- Identifies a disk drive from its front end while it sits in a rack or a stack. It carries a serial number and a code line, about 25 × 5 mm of print.
- Datum: the drive's underside, z = 0, and its centre line, x = 0.
- Surface: painted cast end face, flat from x −48 to 48 and z 0 to 20, leaning back 1° as it rises.
- Nothing may stand out beyond the face's bottom edge, which already lies at the length limit.
- The face reaches about 83 °C; air blows along it for five years.
- Yearly need: 2,000,000.

Printed polyester film suits this: PET keeps its size and its print at 83 °C, where paper would yellow and curl. It is self-adhesive and only 0.1 thick.

The length limit decides where it goes. The face leans back 1°, so a film of 0.1 is within the limit only above 0.1/tan 1° = 5.7. The label is 7.2 high and centred at z 12, so its lower edge lies at 8.4 and it stays inside.

The size, 30 × 7.2, leaves a margin of about 2.5 at the ends of the print and 1 above and below. It sits to one side, centred at x 25.5. The corners have a radius of 1.5, because a square corner is the first to lift in moving air. A steel-rule die cuts it from the roll.

The model, in CadQuery:

```python
"""End label, drawn flat about its own centre, which lies at x 25.5, z 12 on the drive.
Here z = 0 is the adhesive side, and +y points up the end face."""

import cadquery as cq

FILM_T = 0.1

thickness = FILM_T

result = (
    cq.Workplane("XY")
    .rect(30, 7.2)
    .extrude(thickness)
    .edges("|Z")
    .fillet(1.5)
)
```
